We need the earthed support that carries a live etching electrode and shields it from plasma below and at the side. Heights are from the top face of the stem head it stands on.

- Stem head: 170 across, bore 120, six M6 clearance holes on 136, with its own O-ring.
- Insulating disc: 240 across, from z 18 to 28, central hole 70, sealed underneath by a 110 x 3 O-ring.
- Live electrode: 240 across, from z 28 up.
- Six insulating sleeves, 9 across, on a 90 circle, first at 30°, with flanges 19 across against this part's underside. Their screws clamp the stack with 2 kN each.
- A loose ceramic ring, 325 outside, rests on this part at z 38.
- Three lift posts, 20 wide and 8 thick, run vertically at radius 149, at 0, 120 and 240°.

Inside the stem is room air, outside it vacuum with fluorine and oxygen plasma. Yearly number: 30.

A dish does all of this in one piece: a floor for the clamped stack and a wall round the live plate. It is turned from 6061 bar, with the seats for insulator and ceramic ring from one chucking and the stem head's seat and spigot from a second, trued to the first, and hard anodised against fluorine, except on the seat that earths it to the stem head.

The floor is 18 thick. M6 threads 11 deep stay blind in it, and the O-ring groove, 2.3 deep, squeezes the 3 mm cord by 23%. A spigot of 119.8 centres the dish in the stem head. Its bore of 110 clears the sleeves' flanges by 0.5.

For the first 3 above the floor the wall is bored 240.4, to centre the insulator. Above that it opens to 244. The gap of 2 round the electrode is too narrow for plasma to burn in.

The rim is 320 across and 16 thick, to carry the ceramic ring; below it the body narrows to 260. Three slots, 24 wide and open outward from radius 141, clear the posts by 2 at each side and 4 on the inside.

The model, in build123d:

```python
"""Table. The earthed dish that shields the electrode from below."""

import math
from build123d import *

UP = (0, 0, 1)
DOWN = (0, 0, -1)
RIGHT = (1, 0, 0)
ON_BASE = (Align.CENTER, Align.CENTER, Align.MIN)


def circle_of(d, count, start=0):
    return [(d / 2 * math.cos(a), d / 2 * math.sin(a)) for a in (math.radians(start + 360 * k / count) for k in range(count))]


SEAL_GROOVE = {2: (2.7, 1.5), 3: (4, 2.3), 3.5: (4.6, 2.6), 4: (5.2, 3), 5: (6.5, 3.8)}  # cord: width, depth
LEAD_IN = 0.5
PILOT = 3
PILOT_PLAY = 0.1
INSULATOR_SEAL = (110, 3)
WAFER_Z = 585
ELECTRODE_D = 240
TABLE_D = 320
RIM_H = 16
TOP_T = 14
ELECTRODE_BASE_T = 12
INSULATOR_T = 10
TABLE_FLOOR = 18
BRAZE_Z = WAFER_Z - TOP_T
ELECTRODE_Z = BRAZE_Z - ELECTRODE_BASE_T
INSULATOR_Z = ELECTRODE_Z - INSULATOR_T
TABLE_Z, RIM_Z = INSULATOR_Z - TABLE_FLOOR, WAFER_Z - RIM_H
STEM_SCREWS = circle_of(136, 6)
ELECTRODE_SCREWS = circle_of(90, 6, 30)
SERVICE_HOLE = 70
STEM_HEAD_BORE = 120
SPIGOT_WALL = 5
TABLE_NECK = 260
DARK_SPACE = 2
INSULATOR_PLAY = 0.4
SLEEVE_D = 9
CLAW_ANGLES = (0, 120, 240)
CLAW_R = 149
CLAW_W = 20
CLAW_T = 8


def level(points, z, x=0, y=0):
    return [(x + u, y + v, z) for u, v in points]


def facing(point, way):
    """A place whose z runs along way; on upright faces its x lies level."""
    return Plane(point, RIGHT if way[2] else (-way[1], way[0], 0), way).location


def disc(d, z0, z1, mode=Mode.ADD):
    with Locations((0, 0, z0)):
        Cylinder(d / 2, z1 - z0, align=ON_BASE, mode=mode)


def bore(d, z0, z1):
    disc(d, z0, z1, Mode.SUBTRACT)


def turned(*profile, arc=360, mode=Mode.ADD):
    with BuildSketch(Plane.XZ) as section:
        Polygon(*profile, align=None)
    revolve(section.sketch, Axis.Z, arc, mode=mode)


def drill(points, way, d, depth):
    with Locations(*[facing(p, way) for p in points]):
        Cylinder(d / 2, depth, align=ON_BASE, mode=Mode.SUBTRACT)


def tap(points, way, size, depth):
    """Tapped holes, drawn at the thread's major diameter."""
    drill(points, way, size, depth)


def pilot(hole, z, way):
    """A spigot that centres the piece in a hole of its neighbour."""
    r, end = (hole - PILOT_PLAY * (1 if hole < 100 else 2)) / 2, z + way[2] * PILOT
    turned((0, z), (r, z), (r, end - way[2] * LEAD_IN), (r - LEAD_IN, end), (0, end))


def seal_groove(seal, z, way):
    """The ring hugs the groove's inner wall."""
    (width, depth), r = SEAL_GROOVE[seal[1]], seal[0] / 2
    floor = z + way[2] * depth
    turned((r, z), (r + width, z), (r + width, floor), (r, floor), mode=Mode.SUBTRACT)


def claw_slots(inner, outer, width, r, z0, z1):
    with BuildSketch(Plane.XY.offset(z0)) as slots:
        with Locations(*[Rot(0, 0, a) * Pos((inner + outer) / 2, 0) for a in CLAW_ANGLES]):
            RectangleRounded(outer - inner, width, r)
    extrude(slots.sketch, z1 - z0, mode=Mode.SUBTRACT)


height = RIM_Z - TABLE_Z
with BuildPart() as table:
    disc(TABLE_D, height - RIM_H, height)
    chamfer(table.edges().filter_by(GeomType.CIRCLE), 1)
    disc(TABLE_NECK, 0, height)
    pilot(STEM_HEAD_BORE, 0, DOWN)
    bore(ELECTRODE_D + 2 * DARK_SPACE, TABLE_FLOOR + PILOT, height)
    bore(ELECTRODE_D + INSULATOR_PLAY, TABLE_FLOOR, height)
    bore(SERVICE_HOLE, 0, TABLE_FLOOR)
    bore(STEM_HEAD_BORE - 2 * SPIGOT_WALL, -PILOT, 0)
    seal_groove(INSULATOR_SEAL, TABLE_FLOOR, DOWN)
    drill(level(ELECTRODE_SCREWS, 0), UP, SLEEVE_D + 0.2, TABLE_FLOOR)
    tap(level(STEM_SCREWS, 0), UP, 6, 11)
    claw_slots(CLAW_R - CLAW_T, TABLE_D, CLAW_W + 4, 5, 0, height)

result = table.part
```
